Around the lid of a small thermal cycler lies a visible frame, which hides the joint between the housing and the lid's support. Sizes are from the mid-plane (x), the rear edge (y, forward) and the bench (z).

- Support: flat top at z 124, x ±61.7, up to y 162. It has two 6.3 mm pockets, 3 mm deep, at x ±55.5, y 140, each with a 3.3 mm hole from below, and two 3.5 mm through holes at x ±33, y 16.5 for M3 screws.
- Housing: top also at z 124, with an opening to x ±62 and y 162.3. It slides in under this frame, from the front, after the frame is fitted.
- Lid: x ±45.5, y 25.5 to 150, from z 127 up. It opens 91° about y 14, z 144. Its hinge cheeks reach x ±39.1 and down to z 127.5.
- Hinge post: x ±27.7, y 5 to 20.5, standing on the support.

Lid forces bypass it; a hand may lean on it with 25 N. Spills and 70% ethanol reach it. Quantity: 1,500 a year.

This is a cover with little load, so it is an injection moulding in PC-ABS V0 with 2.5 mm walls; the sloping part of the top is 3.1 to 3.2 mm thick.

The rim reaches about 5 to 8 mm past the housing's opening and hides the joint. Outside the support its underside is raised 0.3 mm; without that, the housing could not slide in beneath. The outer 10 to 12 mm of the top falls from z 132 to 128.5, so a spill there runs outward. The band inside it, 6 to 11 mm wide, is level, and a spill on it can also run into the lid opening, onto the support.

The lid opening leaves about 0.9 mm at the sides and 1.6 mm at the front. At the rear, a notch 81 mm wide goes down to z 127 for the hinge cheeks, and a slot gives the post 0.5 mm a side.

Two countersunk holes lie in the notch, where the floor is 3 mm thick. At the front, two 6 mm bosses drop into the support's pockets and place the deck. Tapping screws enter them from below, so no heads show there.

CAD program (CadQuery, mm):

```python
"""Deck."""

import cadquery as cq

THIN = 2.5
TOP_Z = 124
BAY_X, BAY_Y = 62, 162.3  # the housing's opening
DECK = [(67, 0.8), (69.8, 85), (66.5, 168)]
DECK_EDGE_Z, DECK_Z, NOTCH_Z = 128.5, 132, 127
HATCH_X, HATCH_Y, NOTCH_X = 46.3, (25, 151.5), 40.5
DECK_LIFT = 0.3
DECK_SCREWS = [(-33, 16.5), (33, 16.5)]
DECK_BOSSES, BOSS_Z = [(-55.5, 140), (55.5, 140)], 121
HINGE_X = 27.7


def level(z):
    return cq.Workplane("XY", origin=(0, 0, z))


def slab(half_x, ys, z0, z1, r=0, taper=0, x=0):
    """A block drawn from z0 to z1; it narrows on the way by the taper."""
    face = cq.Sketch().rect(2 * half_x, ys[1] - ys[0])
    if r:
        face = face.vertices().fillet(r)
    return level(z0).center(x, sum(ys) / 2).placeSketch(face).extrude(z1 - z0, taper=taper)


def posts(places, d, z0, z1, taper=0):
    return level(z0).pushPoints(places).circle(d / 2).extrude(z1 - z0, taper=taper)


def bowed(side, z, r):
    """A plan with a straight rear and front, and arcs through the side's three points."""
    (x0, y0), (x1, y1), (x2, y2) = side
    plan = (
        level(z)
        .moveTo(-x0, y0)
        .lineTo(x0, y0)
        .threePointArc((x1, y1), (x2, y2))
        .lineTo(-x2, y2)
        .threePointArc((-x1, y1), (-x0, y0))
        .close()
    )
    return plan.val().fillet2D(r, plan.vertices(">Y").vals())


def deck_body(inset):
    edge = [(x - inset, y - inset * (y > 100)) for x, y in DECK]
    rim = [(x - 0.3, y - 0.3 * (y > 100)) for x, y in edge]
    crown = [(x - 12, y - 10 * (y > 100)) for x, y in edge]
    sections = [
        bowed([(points[0][0], -5), *points[1:]], z, r - inset)
        for points, r, z in (
            (edge, 10, TOP_Z),
            (rim, 10, DECK_EDGE_Z - inset),
            (crown, 6, DECK_Z - inset),
        )
    ]
    body = cq.Workplane(obj=cq.Solid.makeLoft(sections, True))

    # the rear face leans forward by 0.03 per mm of height
    rear = DECK[0][1] + inset
    behind = (
        cq.Workplane("YZ")
        .polyline([
            (-20, TOP_Z - 10),
            (rear - 0.03 * 10, TOP_Z - 10),
            (rear + 0.03 * 20, TOP_Z + 20),
            (-20, TOP_Z + 20),
        ])
        .close()
        .extrude(100, both=True)
    )
    return body.cut(behind)


def deck_relief():
    """Room for the housing under the deck's rim; the deck itself stands on the support."""
    return slab(120, (-60, 240), TOP_Z, TOP_Z + DECK_LIFT).cut(
        slab(BAY_X - 0.3, (-60, BAY_Y - 0.3), TOP_Z, TOP_Z + DECK_LIFT)
    )


hollow = deck_body(THIN).cut(
    slab(HATCH_X + THIN, (-9, HATCH_Y[1] + THIN), TOP_Z, DECK_Z, 3, -1)
)
deck = (
    deck_body(0)
    .cut(hollow)
    .cut(deck_relief())
    .cut(slab(HATCH_X + 0.15, (HATCH_Y[0] - 0.15, HATCH_Y[1] + 0.15), DECK_Z, TOP_Z, 2, 1))
    .cut(slab(NOTCH_X, (-5, 30), NOTCH_Z, DECK_Z + 1, taper=-3))
    .cut(slab(HINGE_X + 0.5, (-5, 30), TOP_Z, DECK_Z))
)
for side in (-1, 1):  # coring beside the notch
    deck = deck.cut(
        slab(
            3.5,
            (DECK[0][1] + THIN, HATCH_Y[0] - THIN),
            TOP_Z,
            DECK_Z - THIN,
            taper=1,
            x=side * (NOTCH_X + THIN + 3.5),
        )
    )
deck = (
    deck.union(posts(DECK_BOSSES, 6, BOSS_Z, DECK_Z - 2, -0.5))
    .cut(posts(DECK_BOSSES, 2.4, BOSS_Z, DECK_Z - THIN, 0.5))
    .copyWorkplane(level(NOTCH_Z))
    .pushPoints(DECK_SCREWS)
    .cskHole(3.4, 6.8, 90, depth=4)
)

result = deck
```
